The chimney of a smoker is in two lengths, and the upper one tips over sideways for transport. You have the fixed lower length.

It stands upright on a flat steel roof, which is the datum, over a round hole of 131.7 mm. On top it carries a flat steel ring with the same hole, its underside 338 mm above the roof. The upper length weighs 15 kg and tips about a pin 106 mm to one side of the axis, 346 mm above the roof. Just before it comes to rest it lies level, with its centre of mass 576 mm from your axis. The hinge's plates are cut to fit your part's side.

The flue needs at least 130 cm² all the way. Inside there is gas at 200 °C, soot and tar; outside, rain. 40 a year.

Standard steel pipe, 139.7 mm across with a 4 mm wall, has a bore of 131.7 mm. It continues both holes without a step where soot could gather, and gives 136 cm² against the 130 asked for.

Strength doesn't decide the wall. With the upper length level, 15 kg at 576 mm bends the pipe by 85 N·m; its section of 56,000 mm³ then sees 1.5 MPa. The 4 mm is there for the welds of the hinge plates, which would burn through or pull a thin tube out of round, and for years of rust from both sides.

The pipe is S235, sawn square at both ends to 338 mm. It needs no other work: it butts against the roof below and the ring above, and both joints can be welded from outside.

The model, in CadQuery:

```python
"""Lower stack."""

import cadquery as cq

PLATE = 8
CHAMBER_Z = 910
COLLECTOR_H = 110
STACK_D = 139.7
STACK_WALL = 4
FOLD_Z = 1311
STACK_FOOT = CHAMBER_Z + COLLECTOR_H / 2
LOWER_STACK_L = FOLD_Z - PLATE - STACK_FOOT
d = STACK_D
bore = STACK_D - 2 * STACK_WALL
length = LOWER_STACK_L

result = cq.Workplane("XY").circle(d / 2).circle(bore / 2).extrude(length)
```
